Shaft for the belt pulley of a linear axis, 200 a year. Positions run rearwards from the housing's front face.

- 6002 bearings, 15 bore and 9 wide: from -6 to 3 and from 45 to 54. The shaft must be held lengthwise by the rear one, and the front one must stay on it.
- Pulley: 22 bore, 16 to 34, with a 6 mm keyway.
- Two pulley flanges: 19 bore, 8 long, one against each pulley face. They have no other fixing.
- Loose spacer: 15.1 bore, 55 to 64.
- Coupling hub: 14 bore, 64 to 86, with a 5 mm keyway, pushed on by hand.

The belt pulls across the shaft at 25 with up to 1,300 N. Torque is up to 12 N m and reverses; speed is 500 rpm. The cover leaves room to -14, and the next shaft begins at 89.

The steps follow the order of fitting: 15 journals, 19 collars, a 22 pulley seat in the middle and a 14 stub. Each part goes on from its own end, and no step that it passes is larger than its own seat.

C45 is turned, then ground where parts are pressed on: journals 15.01, collars 19.04, pulley seat 22.03. The collars' 0.04 is what holds the flanges. The stub is 13.98, so the hub slides on by hand.

Bending is mild. The front bearing carries 1,300 x 24.5 / 51 = 625 N, which gives 16.5 N m at the pulley. Even a round of 18.5, what the keyway leaves, sees 27 MPa. On the stub, a round of 11 beside its keyway sees 46 MPa in torsion at 12 N m.

Circlip grooves, 14.3 across, lie outside each bearing and hold it against its collar. Keyways take a 6 x 14 key under the pulley and a 5 x 18 key under the hub. The shaft is 94.5 long and ends 4 short of its neighbour.

The model, in OpenSCAD:

```openscad
// Drive shaft.

$fn = 96;

LEAD = 0.5;  // lead-in of bores, spigots and shaft ends
SMALL_LEAD = 0.3;
SLIP = 0.02;  // off a spigot or axle that is pushed in by hand
BEAM_D = 50;
BELT_Y = BEAM_D / 2;
PULLEY_W = 18;
PULLEY_BORE = 22;
B6002 = [15, 32, 9, 20.4];
HEAD_D = 60;
FRONT_BEARING_Y = -6;
REAR_BEARING_Y = 45;
REAR_CLIP = REAR_BEARING_Y + B6002[2];
// the pulley is pressed on its seat, and a flange on the collar each side of it
FLANGE_BORE = 19;
FLANGE_TIGHT = 0.04;
PULLEY_TIGHT = 0.03;
PULLEY_SEAT_D = PULLEY_BORE + PULLEY_TIGHT;
COLLAR_D = FLANGE_BORE + FLANGE_TIGHT;
JOURNAL_D = B6002[0] + 0.01;
STUB_D = 14;
STUB_END = 85;
SHAFT_CLIP_D = 14.3;
SHAFT_CLIP_GROOVE = 1.1;
SHAFT_TAIL = 3.5;
// DIN 6885 A
KEY = 5;
KEY_L = 18;
KEY_DEPTH = 3;
KEY_AT = 74.5;
PULLEY_KEY = 6;
PULLEY_KEY_L = 14;
PULLEY_KEY_DEPTH = 3.5;
HUB_GAP = 4;  // from the drive housing's rear face
HUB_Y = HEAD_D + HUB_GAP;

SHAFT_START = FRONT_BEARING_Y - SHAFT_TAIL;
FRONT_SHOULDER = FRONT_BEARING_Y + B6002[2];
STUB_START = HUB_Y - LEAD;
PULLEY_FRONT = BELT_Y - PULLEY_W / 2;
PULLEY_REAR = BELT_Y + PULLEY_W / 2;
CLIP_GROOVES = [FRONT_BEARING_Y - SHAFT_CLIP_GROOVE, REAR_CLIP];
KEYWAYS = [
    [STUB_D, KEY_AT, KEY, KEY_L, KEY_DEPTH],
    [PULLEY_BORE, BELT_Y, PULLEY_KEY, PULLEY_KEY_L, PULLEY_KEY_DEPTH]
];

eps = 0.01;

// The drive shaft's turned outline (radius, z) from its front end, without the circlip grooves.
module shaft_profile() {
    j = JOURNAL_D / 2;
    c = COLLAR_D / 2;
    p = PULLEY_SEAT_D / 2;
    s = (STUB_D - SLIP) / 2;
    polygon([
        [0, SHAFT_START],
        [j - LEAD, SHAFT_START],
        [j, SHAFT_START + LEAD],
        [j, FRONT_SHOULDER],
        [c - LEAD, FRONT_SHOULDER],
        [c, FRONT_SHOULDER + LEAD],
        [c, PULLEY_FRONT],
        [p - SMALL_LEAD, PULLEY_FRONT],
        [p, PULLEY_FRONT + SMALL_LEAD],
        [p, PULLEY_REAR],
        [c, PULLEY_REAR],
        [c, REAR_BEARING_Y - LEAD],
        [c - LEAD, REAR_BEARING_Y],
        [j, REAR_BEARING_Y],
        [j, STUB_START - j + s],
        [s, STUB_START],
        [s, STUB_END - LEAD],
        [s - LEAD, STUB_END],
        [0, STUB_END]
    ]);
}

module clip_groove() {
    difference() {
        cylinder(h = SHAFT_CLIP_GROOVE, d = COLLAR_D);
        translate([0, 0, -eps])
            cylinder(h = SHAFT_CLIP_GROOVE + 2 * eps, d = SHAFT_CLIP_D);
    }
}

module keyway(diameter, at, width, length, depth) {
    translate([diameter / 2 - depth, 0, at])
        rotate([90, 0, 90])
            linear_extrude(height = width)
                hull()
                    for (side = [-1, 1])
                        translate([0, side * (length - width) / 2])
                            circle(d = width);
}

module shaft() {
    difference() {
        rotate_extrude()
            shaft_profile();
        for (z = CLIP_GROOVES)
            translate([0, 0, z])
                clip_groove();
        for (k = KEYWAYS)
            keyway(k[0], k[1], k[2], k[3], k[4]);
    }
}

shaft();
```
